A camera looks straight up, and this mirror must show it the field on all sides, from 24.5° off straight down out to the horizon, as if seen from a single point. The mirror hangs under a 3 mm disc with a 3.2 mm hole on the lens's axis, for an M3 screw. The lens's entry point is on that axis, 63 mm below the disc's underside. Hands may touch the mirror when the robot is carried, and it must be light, since it sits at the top of a mast. It is used indoors; five are made a year.

An ellipsoid sends every ray aimed at one focus on through the other. One focus goes into the lens and the other into the plane of the mirror's rim, 53.5 mm above it, so rays up to the horizontal still pass under the rim. This gives half axes of 34.8 and 22.2 mm and a mouth 28.4 mm across. The face is hollow, so a hand that closes round the mirror touches the rim and not the polish.

It is turned from aluminium 6061 and polished, so there is no coating on the face to wear off. The body is 30 mm across and 9.5 mm high. Its back curves in to a 14 mm neck, which saves weight and gives a flat seat on the disc.

The screw passes through the face, so its countersink is kept to 6.3 mm. Seen from the upper focus it hides about 22° round the vertical, less than the 24.5° that need not be seen. The 3.2 mm hole fits the screw closely and centres the mirror.

The part in FreeCAD (millimetres):

```python
"""Mirror, as it hangs: z = 0 is the plane of its rim, 9.5 below the disc's underside. TOP_DISC_Z (that underside), LENS_TOP and MIRROR_Z (the rim) are heights over the floor."""

import math
import FreeCAD as App
import Part
from FreeCAD import Vector

TOP_DISC_Z = 207
LENS_TOP = 146
GLASS_T = 2
MIRROR_D, MIRROR_H, MIRROR_NECK_D, MIRROR_LIP = 30, 9.5, 14, 0.6
MIRROR_WAIST = (11.6, 5.6)
MIRROR_MOUTH_D = 28.4
MIRROR_SINK_D = 6.3
MIRROR_Z = TOP_DISC_Z - MIRROR_H
MIRROR_C = (MIRROR_Z - (LENS_TOP - GLASS_T)) / 2
MIRROR_A = MIRROR_MOUTH_D / 4 + math.hypot(MIRROR_MOUTH_D / 4, MIRROR_C)
MIRROR_B = math.sqrt(MIRROR_A**2 - MIRROR_C**2)
MIRROR_HOLE = 3.2


def mirror_depth(radius):
    """Height of the mirror's face over its rim."""
    return MIRROR_A * math.sqrt(1 - (radius / MIRROR_B) ** 2) - MIRROR_C


back = Part.Arc(
    Vector(MIRROR_D / 2, 0, MIRROR_LIP),
    Vector(MIRROR_WAIST[0], 0, MIRROR_WAIST[1]),
    Vector(MIRROR_NECK_D / 2, 0, MIRROR_H),
).toShape()
neck = Part.makePolygon([
    Vector(MIRROR_NECK_D / 2, 0, MIRROR_H),
    Vector(MIRROR_HOLE / 2, 0, MIRROR_H),
    Vector(MIRROR_HOLE / 2, 0, mirror_depth(MIRROR_HOLE / 2)),
])
# the reflecting face
ellipse = Part.Ellipse(
    Vector(0, 0, MIRROR_A - MIRROR_C),
    Vector(MIRROR_B, 0, -MIRROR_C),
    Vector(0, 0, -MIRROR_C),
)
mirror_face = Part.ArcOfEllipse(
    ellipse,
    math.asin(MIRROR_HOLE / 2 / MIRROR_B),
    math.asin(MIRROR_MOUTH_D / 2 / MIRROR_B),
).toShape()
rim = Part.makePolygon([
    Vector(MIRROR_MOUTH_D / 2, 0, 0),
    Vector(MIRROR_D / 2, 0, 0),
    Vector(MIRROR_D / 2, 0, MIRROR_LIP),
])
profile = Part.Face(Part.Wire([back] + neck.Edges + [mirror_face] + rim.Edges))
bowl = profile.revolve(Vector(0, 0, 0), Vector(0, 0, 1), 360)

# countersink
sink = Part.makeCone(
    MIRROR_SINK_D / 2 + 1, 0, MIRROR_SINK_D / 2 + 1,
    Vector(0, 0, mirror_depth(MIRROR_SINK_D / 2) - 1),
)
bowl = bowl.cut(sink)

result = bowl
Part.show(result)
```
